Between a gear housing and its motor, this part carries the motor, houses the input shaft's bearings and covers the coupling. Distances run from the housing's face towards the motor. The housing offers a 184 mm bore, 6 mm deep, and four M12 threads on a 119 mm radius at 45 degrees; a gear inside ends at -23 mm. Two 6204 bearings sit at -9 to 5 and 15 to 29 mm, and a 20 by 35 by 7 mm oil seal at 33 to 40 mm. The coupling, 34.5 mm across, spans 46 to 97 mm. The motor's NEMA 56C face lies at 130 mm, with a 114.3 mm pilot and four 3/8 inch bolts on a 74.6 mm radius; two of them also hold a 6.35 mm bracket behind the flange. About 40 kg hangs some 200 mm beyond that face. Yearly need: 150, for outdoor use.

Two flanges, a bearing nose and a hollow waist in one piece suit a sand casting in iron with one core. At 150 a year the pattern is worth having, and machining from solid would waste most of the block.

The overhung motor puts only about 130 N m on the waist, near 1 MPa, so its wall, 11.5 mm at the thinnest, is ample. Four 10 mm ribs stand between the bolts, which leaves each bolt open to a socket.

The 66 mm nose reaches 15 mm into the housing, 8 mm short of the gear, and holds both bearings in one 47 mm bore with a groove for a snap ring. The seal's boss ends at 43 mm, 3 mm clear of the coupling, which turns in a 96 mm room.

Both faces have turned registers. Milled seats behind the motor flange leave it 15 mm thick and give bolts and bracket a flat face.

CAD program (build123d, mm):

```python
"""Adapter. Z is the motor's axis and runs towards the motor, with the housing's face at z = 337. Y is up, and the casting is parted on x = 0. Names that end in _X hold places along Z."""

import functools
import math
from collections import namedtuple
from build123d import *

Ring = namedtuple("Ring", "seat groove thick slot band lug hole gap")
EDGE = 0.5  # lead-in on turned corners
TIGHT = 0.012  # interference of the bearings in their bore, N7
DRAFT = 1
STOCK = 3  # on machined faces of castings
SLOPE = math.tan(math.radians(DRAFT))
PILOT_DEPTH = 5
FAST_BEARING = (20, 47, 14)
RING_47 = Ring(47, 49.5, 1.75, 1.85, 4.4, 6.4, 2.5, 7.3)
INPUT_SEAL = (20, 35, 7)
INPUT_BEARING_X = (328, 352)
INPUT_SEAL_X = 370
COUPLING_X = 383
SEAL_BOSS_X = COUPLING_X - 3  # the cast face behind the input seal stands clear of the coupling's hub
HOUSING_FACE_X = 337
HOUSING_R = 107
HOUSING_BOLT_R, HOUSING_LUG, LUG_BLEND, HOUSING_PILOT = 119, 17, 30, 184
SPOT_FACE = 26
ADAPTER_FLANGE_X, ADAPTER_NECK_X, MOTOR_X = 353, 451, 467
ADAPTER_WAIST = ((71, ADAPTER_FLANGE_X - 2), (61, 405), (60, ADAPTER_NECK_X + 2))
ADAPTER_RIB, ADAPTER_RIB_T = ((103, ADAPTER_FLANGE_X - 2), (91, 405), (88, ADAPTER_NECK_X + 2)), 10
ADAPTER_BLEND, MOTOR_FLANGE, ADAPTER_NOSE_X, ADAPTER_NOSE, COUPLING_ROOM = 2.5, 178, 322, 66, 96
SCOOP, SCOOP_R, SCOOP_X = 70, 98, ADAPTER_NECK_X + 1  # milled seats of the motor bolts
C_PILOT = 114.3
C_BOLT_R = 74.6


def at(x, y, z, way="+Z", spin=0):
    """A place whose Z points the given way. Its Y points along +Z if that way lies square to Z, before the spin about its own Z."""
    z_dir, x_dir = {"+Z": ((0, 0, 1), (1, 0, 0)), "-Z": ((0, 0, -1), (1, 0, 0)), "+X": ((1, 0, 0), (0, 1, 0)), "-X": ((-1, 0, 0), (0, -1, 0)),
                    "+Y": ((0, 1, 0), (-1, 0, 0)), "-Y": ((0, -1, 0), (1, 0, 0))}[way]
    return Plane((x, y, z), x_dir, z_dir).location * Rot(0, 0, spin)


def polar(radius, angle):
    return radius * math.cos(math.radians(angle)), radius * math.sin(math.radians(angle))


def circle_of(radius, count, first=0):
    return [polar(radius, first + 360 * k / count) for k in range(count)]


def contour(steps, edge=EDGE, inside=False):
    """(radius, z) along steps = (start, (diameter, end), ...), with every proud corner chamfered; a low step is all chamfer."""
    sign, points, start = -1 if inside else 1, [], steps[0]
    radii = [None, *(d / 2 for d, _ in steps[1:]), None]
    for k, (d, end) in enumerate(steps[1:], 1):
        rises = (edge if r is None else max(0, sign * (d / 2 - r)) for r in (radii[k - 1], radii[k + 1]))
        first, last = (rise if rise < 1.9 * edge else edge for rise in rises)
        points += [(d / 2 - sign * first, start), (d / 2, start + first), (d / 2, end - last), (d / 2 - sign * last, end)]
        start = end
    return [p for k, p in enumerate(points) if not k or math.dist(p, points[k - 1]) > 1e-6]


def half_section(outside, inside=None):
    """The sketch that a turned piece is revolved from, between two contours."""
    with BuildSketch(Plane.XZ) as section:
        with BuildLine():
            Polyline(*outside, *(inside[::-1] if inside else [(0, outside[-1][1]), (0, outside[0][1])]), close=True)
        make_face()
    return section.sketch


def stepped(outside, inside=None, edge=EDGE):
    return half_section(contour(outside, edge), inside and contour(inside, edge, True))


def rod(d, start, end, mode=Mode.ADD):
    """Adds or cuts a round along Z at the current locations."""
    with Locations((0, 0, (start + end) / 2)):
        Cylinder(d / 2, abs(end - start), mode=mode)


def ring(inner, outer, start, end):
    with BuildPart() as piece:
        revolve(stepped((start, (outer, end)), (start, (inner, end)), 0), Axis.Z)
    return piece.part


def groove(inner, outer, start, end):
    add(ring(inner, outer, start, end), mode=Mode.SUBTRACT)


def bores(places, d, depth):
    """What a drill takes out: holes that enter at each place, against its Z."""
    return [place * Solid.make_cylinder(d / 2, depth, Plane.XY.offset(-depth)) for place in places]


def cut(*tools):
    add([t for tool in tools for t in (tool if isinstance(tool, list) else [tool])], mode=Mode.SUBTRACT)


def drilled(places, d, depth):
    cut(bores(places, d, depth))


def rounded(points, plane=Plane.XY):
    """A polygon of (x, y, corner radius)."""
    with BuildSketch(plane) as outline:
        with BuildLine():
            Polyline(*[p[:2] for p in points], close=True)
        make_face()
        for x, y, r in points:
            if r:
                fillet(outline.vertices().sort_by_distance((x, y, 0))[0], r)
    return outline.sketch


INPUT_RING_X = INPUT_BEARING_X[1] + FAST_BEARING[2]
HOUSING_BOLTS, MOTOR_BOLTS = circle_of(HOUSING_BOLT_R, 4, 45), circle_of(C_BOLT_R, 4, 45)


def slab(outline, start, end):
    """A cast flange of that outline whose two faces are drafted; start and end hold at its rim."""
    half = outline.bounding_box().max.X
    with BuildPart() as piece:
        extrude(rounded([(-half - 1, start, 0), (0, start - (half + 1) * SLOPE, 0), (half + 1, start, 0), (half + 1, end, 0), (0, end + (half + 1) * SLOPE, 0), (-half - 1, end, 0)], Plane.XZ), 300, both=True)
        extrude(outline, 600, dir=(0, 0, 1), mode=Mode.INTERSECT)
    return piece.part


def lugged_outline():
    """A round flange with four blended lugs; above and below, they are bridged so that the pattern draws."""
    near, far = HOUSING_LUG + LUG_BLEND, HOUSING_R + LUG_BLEND
    blend = polar(far, 45 - math.degrees(math.acos((far ** 2 + HOUSING_BOLT_R ** 2 - near ** 2) / (2 * far * HOUSING_BOLT_R))))
    lug, square = HOUSING_BOLTS[0], 45 + math.degrees(math.acos((HOUSING_R - HOUSING_LUG) / HOUSING_BOLT_R))
    toward = lambda a, b, by: Vector(*a) + (Vector(*b) - Vector(*a)).normalized() * by
    with BuildSketch() as outline:
        with BuildLine():
            side = RadiusArc((HOUSING_R, 0), toward((0, 0), blend, HOUSING_R), -HOUSING_R)
            hollow = RadiusArc(side @ 1, toward(lug, blend, HOUSING_LUG), LUG_BLEND)
            tip = RadiusArc(hollow @ 1, Vector(*lug) + Vector(*polar(HOUSING_LUG, square)), -HOUSING_LUG)
            bridge = Line(tip @ 1, polar(HOUSING_R, square))
            RadiusArc(bridge @ 1, (0, HOUSING_R), -HOUSING_R)
            mirror(about=Plane.YZ)
            mirror(about=Plane.XZ)
        make_face()
    return outline.sketch


def arc_section(points, plane):
    """From the axis out to an arc through three (radius, z)."""
    with BuildSketch(plane) as section:
        with BuildLine():
            ThreePointArc(*points)
            Polyline(points[-1], (0, points[-1][1]), (0, points[0][1]), points[0])
        make_face()
    return section.sketch


def disc_outline(d):
    with BuildSketch() as outline:
        Circle(d / 2)
    return outline.sketch


@functools.cache
def adapter_casting():
    tip, root = ADAPTER_RIB_T / 2, ADAPTER_RIB_T / 2 + 1.5
    with BuildPart() as ribs:
        revolve(arc_section(ADAPTER_RIB, Plane.XZ), Axis.Z)
        with BuildSketch() as cross:
            Polygon((-110, -tip), (0, -root - 1.5), (110, -tip), (110, tip), (0, root + 1.5), (-110, tip), align=None)
            Rectangle(ADAPTER_RIB_T, 220)
        extrude(amount=600, mode=Mode.INTERSECT)
    flanges = slab(lugged_outline(), HOUSING_FACE_X - STOCK, ADAPTER_FLANGE_X), slab(disc_outline(MOTOR_FLANGE + 2 * STOCK), ADAPTER_NECK_X - 0.5, MOTOR_X + STOCK)
    with BuildPart() as casting:
        waist = revolve(arc_section(ADAPTER_WAIST, Plane.XZ), Axis.Z)
        add([ribs.part, *flanges])
        fillet(new_edges(waist, ribs.part, *flanges, combined=casting.part), ADAPTER_BLEND)
        add(slab(disc_outline(HOUSING_PILOT + 2 * STOCK), HOUSING_FACE_X - PILOT_DEPTH - STOCK, HOUSING_FACE_X))
        add(slab(disc_outline(ADAPTER_NOSE + 2 * STOCK), ADAPTER_NOSE_X - STOCK, HOUSING_FACE_X))
    return casting.part


@functools.cache
def adapter_core():
    """The coupling's room with its prints."""
    with BuildPart() as core:
        rod(COUPLING_ROOM, SEAL_BOSS_X, MOTOR_X + 50)
        revolve(stepped((ADAPTER_FLANGE_X + 2, (COUPLING_ROOM, MOTOR_X)), (ADAPTER_FLANGE_X + 2, (ADAPTER_NOSE, MOTOR_X)), 4), Axis.Z)
        rod(22, ADAPTER_NOSE_X, INPUT_SEAL_X + 20)
        rod(FAST_BEARING[1] - 2 * STOCK, ADAPTER_NOSE_X - 35, INPUT_RING_X - STOCK)
    return core.part


def adapter_cuts():
    """What the lathe leaves: the outside and the bore from the reducer's end, and the bore from the motor's."""
    nose = (ADAPTER_NOSE_X, (ADAPTER_NOSE, HOUSING_FACE_X - PILOT_DEPTH), (HOUSING_PILOT - 0.1, HOUSING_FACE_X), (290, HOUSING_FACE_X + 1))
    bore = (ADAPTER_NOSE_X, (FAST_BEARING[1] - TIGHT, INPUT_RING_X), (42, INPUT_SEAL_X), (INPUT_SEAL[1], INPUT_SEAL_X + INPUT_SEAL[2]), (28, INPUT_SEAL_X + 16))
    return contour(nose)[:-2], contour(bore, inside=True)[:-1], contour((MOTOR_X - 9, (COUPLING_ROOM - 2, MOTOR_X - 4), (C_PILOT + 0.05, MOTOR_X)), inside=True)[3:]


nose, bore, register = adapter_cuts()
with BuildPart() as adapter:
    add(adapter_casting())
    add(adapter_core(), mode=Mode.SUBTRACT)
    revolve(half_section([(0, ADAPTER_NOSE_X - 10), (150, ADAPTER_NOSE_X - 10), (150, HOUSING_FACE_X)], [(0, ADAPTER_NOSE_X), *nose[:-1]]), Axis.Z, mode=Mode.SUBTRACT)
    revolve(half_section(bore), Axis.Z, mode=Mode.SUBTRACT)
    revolve(half_section(register), Axis.Z, mode=Mode.SUBTRACT)
    rod(RING_47.groove, INPUT_BEARING_X[0] - RING_47.slot, INPUT_BEARING_X[0], Mode.SUBTRACT)
    rod(300, MOTOR_X, MOTOR_X + 10, Mode.SUBTRACT)
    groove(MOTOR_FLANGE, 220, ADAPTER_NECK_X - 4, MOTOR_X)
    drilled([at(*p, HOUSING_FACE_X, "-Z") for p in HOUSING_BOLTS], 13.5, 20)
    drilled([at(*p, ADAPTER_FLANGE_X + 4) for p in HOUSING_BOLTS], SPOT_FACE, 5)
    drilled([at(*p, MOTOR_X) for p in MOTOR_BOLTS], 10.5, 17)
    drilled([at(*p, SCOOP_X) for p in circle_of(SCOOP_R, 4, 45)], SCOOP, 4)

result = adapter.part
```
